We need the branch that joins a roughing line to the chamber side of a gate valve, 1,000 a year.

Its axis is parallel to the main bore and 119 mm from it. The outer end is a KF40 flange: 55 mm diameter, 41.2 mm recess for the centring ring, and a 15 degree back for the clamp. That end lies 97 mm from the housing's middle plane. The inner end enters a 43.2 mm hole in a 304 wall that lies 11 to 14 mm from the same plane. A plate slides past just behind the wall, so nothing may project inside. The free bore is 40 mm.

Up to 35 mm from the middle plane, stay within 26 mm of the branch's own axis; a main flange and a rib stand beside it.

Atmosphere presses from outside on high vacuum. The line is baked at 200 °C.

Turning the flange and tube in one piece saves a vacuum seam; the only weld is at the housing wall. The material is 304, like that wall.

The part is 86 mm long with a 40 mm bore. The tube is 44.5 mm outside, so its wall is 2.25 mm, and atmosphere loads it with only 0.1 × 22.25 / 2.25 = 1 MPa. It passes the neighbouring rib and flange within the 26 mm allowed.

At the inner end the outside steps down to a 43 mm spigot, 3 mm long. It enters the wall's hole with 0.2 mm of play and ends flush inside, clear of the sliding plate. The 0.75 mm shoulder behind it rests on the wall and sets the height of the flange without a jig dimension.

The KF40 end has a 3 mm rim, the 15 degree back and a recess 2.5 mm deep, so a stock clamp and centring ring fit.

CAD program (OpenSCAD, mm):

```openscad
// Side port. z = 0 is the outer face of the KF40 flange; z runs inward, and the housing's middle plane is at z = 97.

$fn = 96;

PORT_Y = 97;
PORT_D = 44.5;
PORT_BORE = 40;
PORT_SPIGOT = 43;
KF_D = 55;
KF_RIM = 3;
KF_TAPER = 15;
KF_RECESS = 41.2;
KF_DEPTH = 2.5;
SEAT_Y = 11;
WALL = 3;
WALL_Y = SEAT_Y + WALL;

shoulder = PORT_Y - WALL_Y;
end = PORT_Y - SEAT_Y;
taper_top = KF_RIM + (KF_D - PORT_D) / 2 * tan(KF_TAPER);

rotate_extrude()
    polygon([
        [KF_RECESS / 2, 0],
        [KF_D / 2, 0],
        [KF_D / 2, KF_RIM],
        [PORT_D / 2, taper_top],
        [PORT_D / 2, shoulder],
        [PORT_SPIGOT / 2, shoulder],
        [PORT_SPIGOT / 2, end],
        [PORT_BORE / 2, end],
        [PORT_BORE / 2, KF_DEPTH],
        [KF_RECESS / 2, KF_DEPTH]
    ]);
```
